In a robotic mower this piece holds the blade motor and slides up and down to set the cutting height. Datum: the motor's lower face, on the blade axis, at a cutting height of 40 mm. The motor is 72 mm across and 70 mm high, with a 32 mm pilot and eight M4 threads at 28 mm radius; four of them also hold the blade guard below. A flat seal of 63 × 70 × 1 mm goes under it. Two fixed bushes of 80 mm bore lie 32 to 42 and 76 to 86 mm up, and a wiper seal of 80 × 90 × 7 mm under them, 18 to 25 mm up. Travel is 15 mm down and 20 mm up. An M8 screw at 66 mm radius drives it, with stops at 89 and 138 mm. A 10 mm dowel at 51 mm radius, 90 degrees round, runs in a hole of the housing. A stone at the guard twists it with 29 N m. The motor lead needs a clip near the top. 2,000 a year.

A cup round the motor gives a long slide in little height. Cut from solid it would be mostly chips, so it is die-cast in A380, which also spreads the motor's heat. Only the sliding outside is turned, to 79.75 mm for 0.25 mm of play in the bushes.

The inside has 1 degree of draft, so the wall thins from 3.5 mm at the floor to 1.7 mm under the rim. A rim of 91 mm diameter stiffens that end. The floor is 4 mm thick, with a groove 0.8 mm deep that squeezes the seal.

Two lugs stand beside the rim. One is tapped M8 and is 14 mm high: the stops are 49 mm apart, which leaves the 35 mm of travel. The other holds the dowel in a 9.98 mm press bore. The twist of 29 N m puts about 570 N on the dowel, so a broad web and two ribs tie this lug to the rim. A small boss with a 2.6 mm pilot takes the lead's clip.

CAD program (CadQuery, mm):

```python
"""Motor carrier. A die-cast cup that takes the motor's heat out under the housing. Its turned outside slides in the housing's two bushes; one lug is the height screw's nut, the other holds the dowel.
z is the height above the ground: the motor's lower face is at z = 64."""

import math
import cadquery as cq

SIDES = (-1, 1)  # left, right
BLADE_Z = 40
CUT_HEIGHTS = (25, 60)
KEY_R, KEY_ANGLE = 66, 45
KEY_X, KEY_Y = KEY_R * math.cos(math.radians(KEY_ANGLE)), KEY_R * math.sin(math.radians(KEY_ANGLE))
CARRIER_D, CARRIER_BORE, CARRIER_Z, CARRIER_FLOOR, CARRIER_RIM, CARRIER_RIM_D, CARRIER_STOCK = 79.75, 72.8, 60, 4, 4, 91, 0.3
TOWER_TOP = 150
DOWN_TRAVEL = BLADE_Z - CUT_HEIGHTS[0]
CARRIER_TOP, LUG_D, LUG_H = TOWER_TOP + DOWN_TRAVEL + 3, 16.5, 14  # the lugs of height screw and dowel
CARRIER_SLIDE = [(CARRIER_D - 0.6, CARRIER_Z), (CARRIER_D, CARRIER_Z + 0.8), (CARRIER_D, CARRIER_TOP - 2.5), (CARRIER_D + 4, CARRIER_TOP - 0.5)]
DOWEL_AT = (36, -36)
DOWEL_D = 10
DOWEL_R, DOWEL_ANGLE = math.hypot(*DOWEL_AT), math.degrees(math.atan2(*DOWEL_AT[::-1]))
DOWEL_WEB, DOWEL_RIB = [(28, 31), (DOWEL_R + 2, 7.5)], [(33, 25), (DOWEL_R - 2, 5.5)]  # one side of each, along and across the lug's radius
MOTOR_SEAL, CLIP_AT, CLIP_H, CLIP_PILOT = (63, 70), (0, -41.3), 8, 2.6  # the pilot is for a screw 2.9 in cast aluminium
CUT_SCREW_R = 28


def peg(d, z0, z1, x=0, y=0, draft=1):
    """A boss or core pin of diameter d at z0, which narrows toward z1 by its draft."""
    tip = d / 2 - abs(z1 - z0) * math.tan(math.radians(draft))
    return cq.Solid.makeCone(d / 2, tip, abs(z1 - z0), cq.Vector(x, y, z0), cq.Vector(0, 0, z1 - z0))


def drafted(points, z0, z1, draft=1):
    """An outline at z0, drawn to z1 and narrowing by its draft."""
    return cq.Workplane("XY", origin=(0, 0, z0)).polyline(points).close().extrude(z1 - z0, taper=draft)


def rib(a, b, z0, z1, root=2, draft=0.7):
    run = cq.Vector(b[0] - a[0], b[1] - a[1], 0)
    middle = ((a[0] + b[0]) / 2, (a[1] + b[1]) / 2, z0)
    return cq.Workplane(cq.Plane(middle, run, (0, 0, 1))).rect(run.Length, root).extrude(z1 - z0, taper=draft)


top, floor, lug_top = CARRIER_TOP + CARRIER_RIM, CARRIER_Z + CARRIER_FLOOR, CARRIER_TOP + LUG_H
lugs = [((KEY_X, KEY_Y), 8), (DOWEL_AT, DOWEL_D - 0.02)]  # place and finished bore

# The cast cup, turned outside
turning = [(CARRIER_RIM_D, CARRIER_Z), (CARRIER_RIM_D, CARRIER_SLIDE[-1][1]), *CARRIER_SLIDE[::-1]]
carrier = cq.Workplane(obj=peg(CARRIER_D + 2 * CARRIER_STOCK, CARRIER_Z, CARRIER_TOP, draft=-0.5)).cut(
    cq.Workplane("XZ").polyline([(d / 2, z) for d, z in turning]).close().revolve(360, (0, 0), (0, 1))
)

# a flat for the gate
gate = (
    cq.Workplane("XY", origin=(4.5 - CARRIER_RIM_D / 2, 0, top))
    .placeSketch(cq.Sketch().rect(10, 28).vertices().fillet(1))
    .extrude(-CARRIER_RIM, taper=1)
)
carrier = carrier.union(gate).union(peg(CARRIER_RIM_D, top, CARRIER_TOP)).union(peg(6.9, top, top + CLIP_H, *CLIP_AT))

arm = drafted([(30, -24), (KEY_R, -8), (KEY_R, 8), (30, 24)], top, CARRIER_TOP)
carrier = carrier.union(arm.rotate((0, 0, 0), (0, 0, 1), KEY_ANGLE))
for at, _ in lugs:
    for z in (CARRIER_TOP, lug_top):
        carrier = carrier.union(peg(LUG_D, top, z, *at))
for s in SIDES:
    arm_rib = rib((40, s * 13), (KEY_R - 3, s * 5), top, top + 7, 2.6, 1.5)
    carrier = carrier.union(arm_rib.rotate((0, 0, 0), (0, 0, 1), KEY_ANGLE))

# The dowel's lug takes the twist of a blade guard that catches on a stone: a web and two ribs tie it to the rim
web = drafted([*[(x, -y) for x, y in DOWEL_WEB], *DOWEL_WEB[::-1]], top, CARRIER_TOP)
carrier = carrier.union(web.rotate((0, 0, 0), (0, 0, 1), DOWEL_ANGLE))
for s in SIDES:
    dowel_rib = rib(*[(x, s * y) for x, y in DOWEL_RIB], top, top + 7, 3, 1.5)
    carrier = carrier.union(dowel_rib.rotate((0, 0, 0), (0, 0, 1), DOWEL_ANGLE))

# The motor's seat, its seal's groove and the holes in the floor
carrier = (
    carrier.cut(peg(CARRIER_BORE, floor, lug_top, draft=-1))
    .cut(cq.Workplane("XY", origin=(0, 0, CARRIER_Z)).circle(32.2 / 2).extrude(CARRIER_FLOOR))
    .cut(
        cq.Workplane("XY", origin=(0, 0, floor - 0.8))
        .circle((MOTOR_SEAL[1] + 0.2) / 2)
        .circle((MOTOR_SEAL[0] - 0.2) / 2)
        .extrude(0.8)
    )
    .cut(
        cq.Workplane("XY", origin=(0, 0, CARRIER_Z))
        .polarArray(CUT_SCREW_R, 0, 360, 8)
        .circle(4.5 / 2)
        .extrude(CARRIER_FLOOR)
    )
)

# The clip's pilot, with the drill's point beyond its full diameter, and the bores of the lugs
pilot_end = top - 0.5
pilot = (
    cq.Workplane("XY", origin=(*CLIP_AT, pilot_end))
    .circle(CLIP_PILOT / 2)
    .extrude(top + CLIP_H - pilot_end)
    .union(cq.Solid.makeCone(CLIP_PILOT / 2, 0, 0.3 * CLIP_PILOT, cq.Vector(*CLIP_AT, pilot_end), cq.Vector(0, 0, -1)))
)
carrier = carrier.cut(pilot)
for at, d in lugs:
    carrier = carrier.cut(cq.Workplane("XY", origin=(*at, CARRIER_TOP)).circle(d / 2).extrude(LUG_H))

result = carrier
```
